This is the second of four rigid segments inside the leg of a giant display spider, between the knee and the next joint down.

- The two joint points are 890 mm apart on the segment's axis.
- A 5 mm plate is centred on each joint point: 56 mm across at the knee, 52 mm at the lower joint. Each has a 6 mm vent hole in its middle. They lean 31° and 20.75° from square, so that the segment is longest on its upper side.
- A soft covering goes round it, 64 mm across at its narrowest. Leave at least 10 mm of covering.
- A 100 N push on the leg's tip gives up to 192 N m at the knee. Allow 25 N m more for the leg's weight. Stay below 0.6 of yield.
- Every gram hangs on the hip drive.
- 12 a year, used outdoors.

Bending governs, and weight counts, so the segment is a thin round tube: 38 × 1.2 mm in S355. Its section modulus is 1,237 mm³, so 217 N m at the knee gives 175 MPa, about half of yield. It leaves 13 mm of covering at the narrow end.

Both ends are sawn to the lean of their plates, 31° and 20.75°, so each closes flat on its plate for a weld all round. Half a plate's thickness comes off at each end, measured along the slanted axis: 2.9 mm and 2.7 mm. That leaves 884 mm on the centreline and 903 mm along the upper side.

Two mitre cuts are the only work on it. There are no holes to weaken the wall: the air that welding heats leaves through the vents in the plates. Water doesn't all follow, as about 14 mm can stand below the lower vent. So once the leg is welded, thin cavity wax must be run through the vents and drained off, to keep the wall from rusting inside.

The part in OpenSCAD (millimetres):

```openscad
// Right front tibia tube.

$fn = 96;

KNUCKLE_T = 5;
KNEE_MITRE = 31;  // on the outer segment, so that the legs can share patella and tarsus

length = 890;
tibia_angle = -8;
patella_angle = -49.5;

// steel tube and wall
d = 38;
wall = 1.2;

// The mitres at the start and the end of the tibia
first = KNEE_MITRE;
last = (tibia_angle - patella_angle) / 2;

// Where the tibia begins and ends, leaving room for the knuckle plates
start = KNUCKLE_T / 2 / cos(first);
end = length - KNUCKLE_T / 2 / cos(last);

// Seen in the limb's plane, what lies between the two cuts; the outside of the bends is +Y.
module mitred_plan(reach) {
    polygon([
        [start + reach * tan(first), -reach],
        [end - reach * tan(last), -reach],
        [end + reach * tan(last), reach],
        [start - reach * tan(first), reach]
    ]);
}

intersection() {
    translate([start - d, 0, 0])
        rotate([90, 0, 90])
            linear_extrude(height = end - start + 2 * d)
                difference() {
                    circle(d / 2);
                    circle(d / 2 - wall);
                }
    linear_extrude(height = 2 * d, center = true)
        mitred_plan(d);
}
```
